Four small air valves and a circuit board on the side of a stapling head need protection from hands and falling wood dust, 200 times a year. From the nose tip (x rearward, y across, z up), they stand on a face at y 21 that begins at x 39 and ends at x 90 and z 177.5; the valves fill x 41.5 to 90.5 and z 99.5 to 174.9, and two posts at x 64, z 121 and 148 end at y 43.6 with M3 threads. Lamps on the board must be visible at (x, z) (53, 163.4) and (64, 163), (64, 155), (64, 137), (64, 129); a 6 mm harness with a grommet for a 9 mm hole enters from the rear at y 35, z 140, tubes and leads come from below between x 43 and 71, up to y 36, and the cover must come off without unplugging anything.

A shallow box from one sheet does this. I use 1 mm 5052 aluminium, which bends well at a 1 mm inside radius, laser-cut with four flanges. Their bends stop 3 mm short of the corners, so the bends don't meet and nothing needs welding. Flanges that end there too leave a slot of 2 x 22 mm facing up at each upper corner, and dust falls in. So the upper flange runs on by 3 mm at each end, from 0.5 mm below its bend to the rim, and roofs these slots; a drop of silicone closes the notch left at the bend. The gap that stays beneath each end is 2 mm high and faces sideways.

Inside it measures 53 x 78.5 mm, which clears the valves by at least 1.5 mm. The cover rests on the two posts. Its flanges are 23.4 mm deep and end at y 21.2, 0.2 mm clear of the block's face, so the posts alone set its seat. The rear flange hangs 3 mm behind the block's edge; the slit between them faces sideways and is too narrow for a finger.

The harness hole continues as a 6.5 mm slot to the rim, and the cover lifts off over the cable. In the lower flange a gap of 30 x 15.5 mm, open to the front corner, passes tubes and leads; it faces down, away from falling dust. Five 2.5 mm holes show the lamps.

The part in CadQuery (millimetres):

```python
"""Valve cover."""

import cadquery as cq

SIDES = (-1, 1)
CLEARANCE = {2: 2.4, 2.5: 2.9, 3: 3.4, 4: 4.5, 6: 6.6}
HEAD_Y = 21
HEAD_REAR = 39
CAP_Z1 = 177.5
BLOCK_X0 = HEAD_REAR
BOARD_X = 64
BOARD_Z = 140
BOARD_T = 1.6
BOARD_HOLES = (-19, 8)
POST_LONG = 15
POST_SHORT = 6
BOARD_Y = HEAD_Y + POST_LONG
HOOD_T, HOOD_R, HOOD_Y = 1, 1, BOARD_Y + BOARD_T + POST_SHORT
HOOD_X0, HOOD_X1, HOOD_Z0, HOOD_Z1, HOOD_DEEP = BLOCK_X0, 94, 97, CAP_Z1, 23.4
HOOD_GATE, HOOD_GATE_DEEP, GROMMET, GROMMET_HOLE, GROMMET_SLOT = 72, 15.5, (35, 140), 9, 6.5
POST_SPOTS = [(BOARD_X, BOARD_Z + dz) for dz in BOARD_HOLES]
COILS = {"fire": 23, "feeder": 15, "pawl": -3, "pusher": -11}  # heights of each valve's lamp and flyback diode
LAMPS, LAMP_HOLE = {"power": (-11, 23.4), **{name: (0, z) for name, z in COILS.items()}}, 2.5
LAMP_SPOTS = [(BOARD_X + x, BOARD_Z + z) for x, z in LAMPS.values()]


def slab(xs, ys, zs):
    return cq.Workplane("XY", origin=(xs[0], ys[0], zs[0])).box(xs[1] - xs[0], ys[1] - ys[0], zs[1] - zs[0], centered=False)


HOOD_CORNER = HOOD_R + HOOD_T + 1  # the four bends stop this far from the corners

top, rim, bend = HOOD_Y + HOOD_T, HOOD_Y + HOOD_T - HOOD_DEEP, HOOD_R + HOOD_T


def channel(a, b):
    return [(a, rim), (a, top), (b, top), (b, rim), (b - HOOD_T, rim), (b - HOOD_T, HOOD_Y), (a + HOOD_T, HOOD_Y), (a + HOOD_T, rim)]


sides = (
    cq.Workplane("XY", origin=(0, 0, HOOD_Z0 + HOOD_CORNER))
    .polyline(channel(HOOD_X0, HOOD_X1)).close()
    .extrude(HOOD_Z1 - HOOD_Z0 - 2 * HOOD_CORNER)
    .edges("|Z").edges(">>Y[-2]").fillet(HOOD_R)
    .edges("|Z").edges(">Y").fillet(bend)
)
ends = (
    cq.Workplane("YZ", origin=(HOOD_X0 + HOOD_CORNER, 0, 0))
    .polyline([(y, z) for z, y in channel(HOOD_Z0, HOOD_Z1)]).close()
    .extrude(HOOD_X1 - HOOD_X0 - 2 * HOOD_CORNER)
    .edges("|X").edges(">>Y[-2]").fillet(HOOD_R)
    .edges("|X").edges(">Y").fillet(bend)
)

cover = (
    sides.union(ends)
    # below its bend the upper flange runs on to both corners and roofs them against dust; a drop of silicone closes the notch at each end of the bend
    .union(slab((HOOD_X0, HOOD_X1), (rim, top - bend - HOOD_T / 2), (HOOD_Z1 - HOOD_T, HOOD_Z1)))
    .cut(slab((HOOD_X0, HOOD_GATE), (rim, rim + HOOD_GATE_DEEP), (HOOD_Z0, HOOD_Z0 + HOOD_T)))  # way for tubes and sensor leads
    .cut(slab((HOOD_X1 - HOOD_T, HOOD_X1), (rim, GROMMET[0]), [GROMMET[1] + s * GROMMET_SLOT / 2 for s in SIDES]))  # the cover comes off the harness here
)

front = cq.Workplane("XZ", origin=(0, top, 0))
cover = (
    cover
    .cut(front.pushPoints(POST_SPOTS).circle(CLEARANCE[3] / 2).extrude(HOOD_T))
    .cut(front.pushPoints(LAMP_SPOTS).circle(LAMP_HOLE / 2).extrude(HOOD_T))
    .cut(cq.Workplane("YZ", origin=(HOOD_X1, 0, 0)).center(*GROMMET).circle(GROMMET_HOLE / 2).extrude(-HOOD_T))
)

result = cover
```
